This is the front side of a 2 t plate clamp's body; it is joined for good to a mirrored back side, with 36 mm between their inner walls, and 4,000 are needed a year for outdoor use. Measured in mm from the middle of the 44 mm plate slot (roof at 99, jaw toe at 19), it shares a 25 mm pad, seated at x = -37 on an axis 50 up and held by an M8 x 25 screw from behind, and carries an 18 mm cam pin at (39, 19), an M10 pivot screw at (77, 110), an 8 mm stop pin at (42, 149) and a 10 mm rivet at (40, 183). An eye pin with ends 14 mm across flats slides from (0, 175) down to 140, enters through the back side at (0, 128) and is driven out from this one, while a 33 mm eye shank swings on it; pad and cam pin force the slot open with up to 36 kN.

The 36 kN tries to open the slot, so material belongs round the slot and up the neck. I forge the half in 23MnB4, with a 7 mm wall and a 9 mm raised band along that path. This grade can be welded to the back half and then tempered to 32 HRC.

Inside, half the jaw block reaches the joint plane and backs the pad. Two bosses, 11 mm in radius at the foot, stand at x = ±40; the rivet passes through one, and the eye swings between them. The outline has 5° of draft. The joint face and the wall beside the plate have stock for milling.

A 45° bevel for the weld runs down the back and round the jaw's toe. The eye pin's track is 14.4 mm wide and 7 mm deep, and blind, so the band closes it outside. A 5 mm hole at (0, 128) lets a drift reach the pin. The pad's seat is bored on the seam after welding, so that both halves share it truly.

CAD program (CadQuery, mm):

```python
"""Front half."""

import cadquery as cq

CAM_AT, PIVOT_AT, STOP_AT, RIVET_AT = (39, 19), (77, 110), (42, 149), (40, 183)
EYE_PIN_AT = (0, 175)
GAP, WEB, BAND = 36, 7, 9  # between the halves, their wall, the raised band on it
DRAFT, BAND_SLOPE, BAND_BLEND, EDGE_R = 5, 35, 4, 3
SLOT_X, THROAT, SLOT_R, WALL_STOCK = 22, 99, 6.5, 3
WALL_TOP = THROAT - 0.5
OUTLINE = [(WALL_STOCK - SLOT_X, 19, 8), (WALL_STOCK - SLOT_X, THROAT, SLOT_R), (SLOT_X, THROAT, SLOT_R), (SLOT_X, 0, 16), (64.5, 0, 24),
           (94.5, 116, 40), (55, 197, 32), (2, 215, 100), (-70, 195, 42), (-70, 31, 42)]
BAND_FOOT = [(-27, 34, 9), (-13, 90, 6), (8, 90, 6), (10, -4, 12), (62, -4, 27), (62, 117, 55), (21.5, 160, 50),
             (31, 232, 12), (-31, 232, 12), (-21.5, 160, 50), (-62, 117, 55), (-62, 66, 45)]
JAW_BLOCK = [(-90, 5, 8), (-5, 5, 8), (-5, 108, 8), (-90, 125, 8)]  # half on each inner face; it runs on round the slot's corner
BOSS_R = 11  # the rivet's spacer and its twin across the neck, between which the eye swings
INNER_BLEND, INNER_R, JOINT_STOCK = 3, 2, 1.5
VEE, VEE_PATH = 8, [(OUTLINE[-1][0], 130), OUTLINE[-1][:2], (-11, 17)]  # weld bevel at 45 degrees, down the back of the jaw block and round its toe
PIN_D = 18
ACCESS_AT = (0, 128)
DRIFT_D = 5  # to drive the eye pin out; the label covers it
TOOLING_AT, TOOLING_D = (-16.5, 126), 6.6  # clamps each half for milling; the label covers the front one
TRACK_W, TRACK_DEPTH, TRACK_TOP, TRACK_FOOT = 14.4, 7, EYE_PIN_AT[1] + 15, ACCESS_AT[1] - 12  # blind, greased track of the eye pin
TRACK_L, TRACK_Z = TRACK_TOP - TRACK_FOOT, (TRACK_TOP + TRACK_FOOT) / 2
RIVET_HOLE = 10.2
STOP_D = 8
PIVOT_D = 10
INNER = GAP / 2
FACE = GAP / 2 + WEB + BAND
PARTING = INNER + WEB / 2
PAD_Z = 50
PAD_FACE = -15
PAD_D = 25
PAD_L = 22
PAD_SEAT = PAD_FACE - PAD_L
SCREW_L = 25
SCREW_HOLE = 9
SCREW_BORE = 14
SCREW_SEAT = -52


def rounded(corners):
    """A sketch within these corners, each with its own radius."""
    shape = cq.Sketch().polygon([c[:2] for c in corners + corners[:1]])
    for x, y, r in corners:
        shape = shape.vertices(cq.selectors.NearestToPointSelector((x, y, 0))).fillet(r).reset()
    return shape


def die_side(relief, height, slope, blend, edge):
    """What one die forms of a body half: half the wall, from the parting up, and the relief that stands on it."""
    raised = cq.Workplane("XY", origin=(0, 0, WEB / 2)).placeSketch(relief).extrude(height, taper=slope)
    outline = cq.Workplane("XY").placeSketch(rounded(OUTLINE)).extrude(WEB / 2 + height + 1, taper=DRAFT)
    foot = cq.selectors.BoxSelector((-199, -299, WEB / 2 - 0.01), (199, 299, WEB / 2 + 0.01), boundingbox=True)
    side = (
        cq.Workplane("XY")
        .box(400, 600, WEB / 2, centered=(True, True, False))
        .union(raised)
        .edges(foot).fillet(blend)
        .faces(">Z").edges().fillet(blend)
        .intersect(outline)
    )
    # the rim: upper edges of the drafted walls that rise from the parting
    return (
        side.faces().filter(lambda f: f.BoundingBox().zmin < 1)
        .edges().filter(lambda e: e.BoundingBox().zmin > 1)
        .fillet(edge)
    )


def body_forging():
    inside = rounded(JAW_BLOCK).push([RIVET_AT, (-RIVET_AT[0], RIVET_AT[1])]).circle(BOSS_R).reset()
    outer = die_side(rounded(BAND_FOOT), BAND, BAND_SLOPE, BAND_BLEND, EDGE_R)
    inner = die_side(inside, INNER + JOINT_STOCK, DRAFT + 2, INNER_BLEND, INNER_R)
    return outer.union(inner.mirror("XY")).translate((0, 0, PARTING))


# joint face
half = body_forging().cut(cq.Workplane("XY").box(400, 600, 10).translate((0, 0, -5)))

seam = cq.Wire.makePolygon(VEE_PATH).fillet(OUTLINE[-1][2])
half = half.cut(cq.Workplane("XZ", origin=(*VEE_PATH[0], 0)).polygon(4, 2 * VEE).sweep(seam))

# the wall that the plate runs along
half = half.cut(
    cq.Workplane("XY")
    .box(SLOT_X, THROAT, FACE, centered=False)
    .edges("|Z").fillet(SLOT_R)
    .translate((-SLOT_X, WALL_TOP - THROAT, 0))
)

half = half.cut(cq.Workplane("XY", origin=(0, TRACK_Z, INNER)).slot2D(TRACK_L, TRACK_W, 90).extrude(TRACK_DEPTH))

for at, d in ((CAM_AT, PIN_D), (PIVOT_AT, PIVOT_D), (STOP_AT, STOP_D), (RIVET_AT, RIVET_HOLE), (ACCESS_AT, DRIFT_D), (TOOLING_AT, TOOLING_D)):
    half = half.cut(cq.Workplane("XY").moveTo(*at).circle(d / 2).extrude(FACE))

# pad seat and screw hole, bored on the seam after welding
for x, d, length in ((PAD_SEAT, PAD_D, PAD_L), (PAD_SEAT, SCREW_HOLE, SCREW_SEAT - PAD_SEAT), (SCREW_SEAT, SCREW_BORE, -SCREW_L)):
    half = half.cut(cq.Workplane("YZ", origin=(x, PAD_Z, 0)).circle(d / 2).extrude(length))

result = half
```
